The side faces of an exercise bike's fan guard must let air in and keep fingers out. This part fills one face.

- Datum: the fan's axis.
- Inner neighbour: a round hub plate of 73 mm radius. On its outside, a trim of 78 mm radius covers the half ahead of the axis.
- Outer neighbour: a 2.5 mm wire hoop whose centre line has a radius of 284 mm. It is open over 52° at the back for the belt; there the drive cover's round edge, of 285 mm radius, borders the face instead.
- Backing: eighteen straight steel spokes, 5 mm thick and 20° apart, the first 10° from straight ahead, running outward from the hub. The part is fixed to every spoke it crosses.
- No opening may exceed 8 mm, including those next to the hub and the hoop.
- Air must pass with little obstruction, as the fan draws through both faces.
- A hand may push on it with 200 N.
- Two on each bike, 6,000 a year, indoors with sweat.

Separate rings would fill the face, but this pitch needs 34 of them, each cut, closed and placed. One coiled wire does the same with two ends, so I coil 38 m of 2.5 mm S355 wire flat and resistance weld it to the spokes.

The pitch is 6 mm. That leaves gaps of 3.5 mm, and 58% of the face between the spokes stays open to the air. The coil is made of half circles whose radius grows by 3 mm each time, from 78 to 279 mm, with their centres shifted 1.5 mm to either side so that they join smoothly.

A spiral cannot run parallel to round neighbours, so the ends need checking. Next to the hub plate the gap grows from 2.2 to 8.2 mm over the first turn, so the inner end lies straight ahead of the axis, where the trim narrows the widest part to about 3 mm. Next to the outer hoop it varies from 1.2 to 7.2 mm, the largest opening and still under 8. At the back, next to the drive cover's edge, it is about 6.3 mm. The last half circle stops 47 mm short, so that the outer end lies on the last spoke and is welded to it; the gap to the hoop beyond it is 7.2 mm. A full half circle would stand free 49 mm past that spoke and start to yield at about 11 N on its tip, where a hand may push with 200 N, and a bent end can catch or scratch that hand. Between spokes the wire spans at most 98 mm and starts to yield at about 22 N in the middle, even if the welds only prop it; a flat hand lies on a dozen turns, which then take about 17 N each. The guard is painted after welding.

The model, in CadQuery:

```python
"""Cage spiral."""

import cadquery as cq

WIRE = 2.5
WIRE_PITCH = 6
CAGE_IN = 78
HALF_TURNS = 68
END_SHORT = 46.8  # the outer end stops this far from straight ahead, 2 mm past the middle of the last spoke


def spiral_radii():
    return [CAGE_IN + k * WIRE_PITCH / 2 for k in range(HALF_TURNS)]


start = CAGE_IN - WIRE_PITCH / 4
turns = cq.Workplane("XY").moveTo(start, 0)
for k, r in enumerate(spiral_radii()):
    centre = WIRE_PITCH * (k % 2 - 0.5) / 2
    side = 1 - 2 * (k % 2)
    end = (centre - side * r, 0)
    if k == HALF_TURNS - 1:
        end = (centre + (r**2 - END_SHORT**2) ** 0.5, -END_SHORT)
    turns = turns.threePointArc((centre, side * r), end)

result = (
    cq.Workplane("XZ", origin=(start, 0, 0))
    .circle(WIRE / 2)
    .sweep(turns.wire(), transition="transformed")
)
```
